The torso of a robot turns on this part. Datum: the turning axis; front is −y.

- Four grooved rollers stand 113 mm from the axis, at 45°. Their groove roots have a radius of 16.97 mm and are 4 mm wide, with 45° flanks. They centre the part and keep it from lifting.
- Two leg plates, 9.5 mm thick, stand on top with their middles at x = ±58.3. Each has M5 threads at y = −26 and 47 and, at 37.5, a hole that slides over a 4 mm dowel pressed into this part. An arm of each, 36 mm wide, passes down through the part at y = 9.5. The arms stand on a bearing below, which carries the torso and sets the part's height.
- Three 28 mm struts at x = 0 and ±35.25 cross it, and their centre lines swing between y = −20.5 and 19. Contact strips, 5 mm thick, must fit ahead of and behind them.
- Two cables with plugs of up to 12 mm pass near y = 58.
- Load: 404 N sideways on the rim.
- 10 a year.

The rim is a rolling track, so hardness decides the material. On a 3 mm wide land, one steel roller with 404 N presses with about 420 N/mm². 7075-T6 yields near 500, and hard anodising guards its surface.

The disc is 192 mm across and 10 mm thick, which leaves 0.03 mm to each roller before it is set. The 45° flanks stand about 0.5 mm clear of the grooves, so they touch only if the disc lifts. Face and rim are turned in one chucking, which keeps the track true to the face that carries the legs.

A window of 101 × 86 mm is then milled. It clears the outer struts by 1.25 mm at the sides, and leaves about 3 mm between struts and contact strips. A cross slot of 128 × 46 mm lets the disc slide up over both arms. The 22 mm hole at y = 58 passes one plug beside the other cable.

The part in build123d (millimetres):

```python
"""Disc. The rollers touch only the land of its rim, and fix its centre; their flanks keep it from lifting. The cylinders swing in its window."""

import math
from dataclasses import dataclass
from build123d import *

def sin(degrees):
    return math.sin(math.radians(degrees))


def cos(degrees):
    return math.cos(math.radians(degrees))


def tan(degrees):
    return math.tan(math.radians(degrees))


def atan(rise, run):
    return math.degrees(math.atan2(rise, run))


def both(points):
    """The points and their mirror images about x = 0."""
    return [(side * x, y) for side in (1, -1) for x, y in points]


PLATE_10 = 9.53
LEAD_IN = 0.5
SLIP = 0.02  # the dowels' holes are this much under size, so that the dowels press in
PITCH = {2: 0.4, 2.5: 0.45, 3: 0.5, 4: 0.7, 5: 0.8, 6: 1, 8: 1.25, 10: 1.5}
CLEAR = {2: 2.4, 2.5: 2.9, 3: 3.4, 4: 4.5, 5: 5.5, 6: 6.6, 8: 9}
LEAN = 14
DISC_D = 192
DISC_T = 10
DISC_Z = 640
DISC_LAND = 3
DISC_WINDOW = (101, 86)
WINDOW_R = 5.5
HARNESS_HOLE = (0, 58)
HARNESS_D = 22
ROLLER_Z = DISC_Z + DISC_T / 2
SHIN_X = 53.5
KNEE = (80, 785)
SHIN_SCREWS_Y = (-26, 47)
DOWEL_D = 4
DOWEL_Y = 37.5
ANCHOR = (-18, 500)  # the cylinders' lower pin
ARM_W = 36
PIN_UP = 103  # the cylinders' upper pin, above the knee
SHIN_OUT = SHIN_X + PLATE_10
UPPER_PIN = (KNEE[0] - PIN_UP * sin(LEAN), KNEE[1] + PIN_UP * cos(LEAN))
CYLINDER_LEAN = atan(UPPER_PIN[0] - ANCHOR[0], UPPER_PIN[1] - ANCHOR[1])
FLIP = Rot(180, 0, 0)


def spots(place, points, z=0):
    return [place * Pos(x, y, z) for x, y in points]


@dataclass
class Bore:
    """A drilled hole that runs along -z of its place. A tapped or reamed one has its finished size as d."""
    at: Location
    d: float
    depth: float
    kind: str = "plain"  # plain, tap, blind tap, ream, blind ream or sunk
    sink: float = 0
    fine: float = 0

    @property
    def pitch(self):
        return self.fine or PITCH[self.d]

    @property
    def drill(self):
        return self.d - self.pitch if "tap" in self.kind else round(self.d - 0.2, 1) if self.kind == "blind ream" else self.d

    @property
    def drill_depth(self):
        return self.depth + 3 * self.pitch if self.kind == "blind tap" else self.depth + 0.5 * (self.kind == "blind ream")

    def outline(self):
        r, core = self.d / 2, self.drill / 2
        if "blind" in self.kind:
            return [(0, 1), (r, 1), (r, -self.depth), (core, -self.depth), (core, -self.drill_depth), (0, -self.drill_depth - core / tan(59))]
        mouth = [(self.sink / 2, 1), (self.sink / 2, 0), (r, r - self.sink / 2)] if self.sink else [(r, 1)]
        return [(0, 1), *mouth, (r, -self.depth - 0.5), (0, -self.depth - 0.5)]


def plain(places, d, depth):
    return [Bore(at, d, depth) for at in places]


def reamed(places, d, depth, lead_in=True):
    return [Bore(at, d, depth, "ream", round(d + 2 * LEAD_IN) * lead_in) for at in places]


def turned(outline):
    """A solid of revolution about z from its half section, (radius, z)."""
    with BuildPart() as part:
        with BuildSketch(Plane.XZ):
            Polygon(*outline, align=None)
        revolve(axis=Axis.Z)
    return part.part


def drill(holes):
    """Cuts the holes from the part that is being built."""
    add([hole.at * turned(hole.outline()) for hole in holes], mode=Mode.SUBTRACT)


SHIN_SCREWS = both([(SHIN_X + PLATE_10 / 2, y) for y in SHIN_SCREWS_Y])
SHIN_DOWELS = both([(SHIN_X + PLATE_10 / 2, DOWEL_Y)])
V_APEX = (DISC_D + DISC_LAND) / 2
DISC = [(0, 0), (V_APEX - DISC_T / 2, 0), (DISC_D / 2, (DISC_T - DISC_LAND) / 2), (DISC_D / 2, (DISC_T + DISC_LAND) / 2), (V_APEX - DISC_T / 2, DISC_T), (0, DISC_T)]
DISC_HOLES = plain(spots(Pos(0, 0, DISC_T), SHIN_SCREWS), CLEAR[5], DISC_T) + reamed([Pos(x, y) * FLIP for x, y in SHIN_DOWELS], DOWEL_D - SLIP, DISC_T)
ARM_AT_DISC, DISC_SLOT = ANCHOR[0] + (ROLLER_Z - ANCHOR[1]) * tan(CYLINDER_LEAN), (2 * SHIN_OUT + 2, ARM_W + 10)


def disc_openings():
    with BuildSketch() as openings:
        RectangleRounded(*DISC_WINDOW, WINDOW_R)
        with Locations((0, ARM_AT_DISC)):
            RectangleRounded(*DISC_SLOT, WINDOW_R)
        with Locations(HARNESS_HOLE):
            Circle(HARNESS_D / 2)
    return openings.sketch


with BuildPart() as disc:
    add(turned(DISC))
    extrude(disc_openings(), amount=DISC_T, mode=Mode.SUBTRACT)
    drill(DISC_HOLES)

result = disc.part
```
